Top deck of a cargo quadcopter's frame, 40 mm above a lower deck. Positions in mm from its centre, X forward:

- Four arm roots at ±45° and ±135°, 36 wide, from radius 168 to 202. M4 screws at radii 174 and 191, 12 either side.
- Leg brackets at ±90°, 30 wide. M4 at radii 74.5 and 91, 9.5 either side.
- Wall pegs, 3 mm, on radius 170 about points 263 out along each axis, at ±9° and ±32°.
- M3 screws: (±38, ±70), (±84, ±26).
- M4 eye bolts: (66, ±32).
- Press-in nuts for 6.4 mm holes: (±76, ±57).
- Cables: 24 x 38 at (-72, 0).
- A 104 mm square circuit board with 29 mm cut corners must lift out, tilted.
- Each arm pushes inward with 700 N.
- Damp air; 100 a year.

The plate has to join four arms and two legs in one plane and still let a circuit board out through its middle. I choose 3 mm phenolic laminate. It is cheap, does not conduct above live terminals, and can be drilled and cut out on a router in one clamping.

Each arm gets a stub 42 mm wide, 3 mm wider than the root on each side, ending at radius 201. Hollows of radius 165 join the stubs and leave 5 mm between the pegs' centres and the edge. At a pair of root screws the stub keeps (42 - 2 x 4.5) x 3 = 99 mm², so 700 N gives 7 MPa.

The board's opening is 96 x 108 mm with 30 mm corners. Along X it is 8 mm shorter than the board, which therefore comes out tilted, and this leaves 12 mm of plate between it and the cables' opening. M4 holes are 4.5 mm, M3 holes 3.4 mm and peg holes 3.3 mm.

The part in CadQuery (millimetres):

```python
"""Upper plate."""

import math
import cadquery as cq

CLEAR = {3: 3.4, 4: 4.5}  # clearance holes by thread
PLATE_T = 3
STUB_W, STUB_END, WAIST_R = 42, 201, 165  # each of the four stubs, and the hollow between two of them
WAIST_CENTRE = (WAIST_R + STUB_W / 2) * math.sqrt(2)
WAIST = WAIST_CENTRE - WAIST_R
ARM_ANGLES = (-45, 45, 135, 225)
LEG_ANGLES = (-90, 90)
PEG_D = 3
PEG_INSET = 5
PEG_ANGLES = (9, 32)  # from the middle of a waist
TRAY_SCREWS = [(x, y) for x in (-38, 38) for y in (-70, 70)]
END_SPACERS = [(x, y) for x in (-84, 84) for y in (-26, 26)]
ISOLATORS = [(x, y) for x in (-76, 76) for y in (-57, 57)]  # in this plate, the press-in nuts
PLATE_NUT_HOLE = 6.4
CABLE_WAY = (-72, 24, 38)  # x, length and width of the cables' opening
ACCESS, ACCESS_R = (96, 108), 30  # the power board comes out tilted through this opening
ANCHORS = [(66, y) for y in (-32, 32)]  # the parachute's bridle is bolted through both plates
ROOT_R = 205
ROOT_SCREWS = [(x, y) for x in (-31, -14) for y in (-12, 12)]
BRACKET_SCREWS = [(x, y) for x in (-23.5, -7) for y in (-9.5, 9.5)]


def polar(r, angle):
    return r * math.cos(math.radians(angle)), r * math.sin(math.radians(angle))


def turned(point, angle):
    c, s = polar(1, angle)
    return point[0] * c - point[1] * s, point[0] * s + point[1] * c


def pegs(side):
    """Where the walls' pegs stand along the waist that faces this way."""
    return [turned((WAIST_CENTRE - x, s * y), side) for s in (-1, 1) for x, y in (polar(WAIST_R + PEG_INSET, a) for a in PEG_ANGLES)]


def plate_outline():
    half = STUB_W / 2
    blend = WAIST_CENTRE / math.sqrt(2)
    outline = cq.Workplane("XY").moveTo(*turned((blend, -half), ARM_ANGLES[0]))
    for angle in ARM_ANGLES:
        for p in [(STUB_END, -half), (STUB_END, half), (blend, half)]:
            outline = outline.lineTo(*turned(p, angle))
        outline = outline.threePointArc(polar(WAIST, angle + 45), turned((blend, -half), angle + 90))
    return outline.close()


def at_roots(spots):
    return [turned((ROOT_R + x, y), a) for a in ARM_ANGLES for x, y in spots]


PLATE_SCREWS = at_roots(ROOT_SCREWS) + [turned((WAIST + x, y), a) for a in LEG_ANGLES for x, y in BRACKET_SCREWS]


def plate_holes():
    """Hole centres by diameter."""
    return {
        CLEAR[4]: PLATE_SCREWS + ANCHORS,
        PEG_D + 0.3: [p for side in range(0, 360, 90) for p in pegs(side)],
        CLEAR[3]: TRAY_SCREWS + END_SPACERS,
        PLATE_NUT_HOLE: ISOLATORS,
    }


def upper_windows():
    access = cq.Workplane("XY").rect(*ACCESS).extrude(PLATE_T).edges("|Z").fillet(ACCESS_R)
    cable_way = (
        cq.Workplane("XY")
        .center(CABLE_WAY[0], 0)
        .rect(*CABLE_WAY[1:])
        .extrude(PLATE_T)
        .edges("|Z")
        .fillet(8)
    )
    return access.union(cable_way)


plate = (
    plate_outline()
    .extrude(PLATE_T)
    .edges("|Z")
    .filter(lambda e: math.hypot(e.Center().x, e.Center().y) > STUB_END)
    .fillet(4)
)
for d, places in plate_holes().items():
    plate = plate.cut(cq.Workplane("XY").pushPoints(places).circle(d / 2).extrude(PLATE_T))
plate = plate.cut(upper_windows())

result = plate
```
